In a vacuum oven three loose shelves stand on one another. This one is the second level.

- Chamber: 305 mm wide and high, 453 mm deep inside. The shelf slides in from the front.
- It stands on the lowest shelf, whose deck is 294 mm wide with side edges rounded to 4 mm, 440 mm deep and 22 mm above the chamber floor. Both shelves can shift sideways.
- A tray of 220 by 390 mm lies on that deck and needs 80 mm clear above it.
- This deck's top may lie at most 130 mm above the chamber floor, to leave height for the third level.
- It carries a 10 kg tray. The third shelf, 294 mm wide, stands on its rear half along both side edges and brings 55 N.
- Up to 260 °C in vacuum, where heat reaches the work largely through the shelves.
- Wiped with alcohol; no paint or grease.
- One per oven, 300 a year.

Since the shelf has to lead heat to the tray as well as carry it, I choose aluminium. The 5052-H32 grade folds well and can stay bare. It is laser-cut, folded and degreased.

The section is an upside-down channel, 294 mm wide and 95 mm high, with feet turned inward. It leaves 93 mm above the deck below, so the tray there can be 13 mm thick and still have its 80 mm. The deck's top comes 117 mm above the chamber floor.

Two shelves can shift at most 11 mm against each other. The feet are 25 mm wide, so at least 10 mm still rests on the flat of the deck below. Between them 244 mm stays free for the 220 mm tray.

The sheet is 2 mm thick. With 100 N along its middle the deck sees (100 × 290 / 4) / (440 × 2² / 6) = 25 MPa. At 1.5 mm it would sag 2.4 times as far. Sag at 260 °C is to be tested. The third shelf's load goes almost straight down the sides.

CAD program (OpenSCAD, mm):

```openscad
// Middle shelf. The deck's top lies at z = 0 and the feet reach down to z = -95, where they stand on the lowest shelf; x runs from front to back.

$fn = 96;

SHELF_W = 294;
SHELF_D = 440;
SHELF_T = 2;
SHELF_RISE = 95;
SHELF_FOOT = 25;

eps = 0.01;


module rounded(size, r) {
    offset(r = r) offset(delta = -r) square(size);
}


// A U section of folded sheet that stands on the origin, with lips turned inward; inside radius t.
module channel(t, width, depth, lip) {
    difference() {
        translate([-width / 2, 0]) rounded([width, depth], 2 * t);
        translate([-width / 2 + t, t]) rounded([width - 2 * t, depth - 2 * t], t);
        // opening between the lips
        translate([-width / 2 + lip, depth - t - eps])
            square([width - 2 * lip, t + 2 * eps]);
    }
}


rotate([90, 0, 90])
    linear_extrude(height = SHELF_D)
        rotate(180) channel(SHELF_T, SHELF_W, SHELF_RISE, SHELF_FOOT);
```
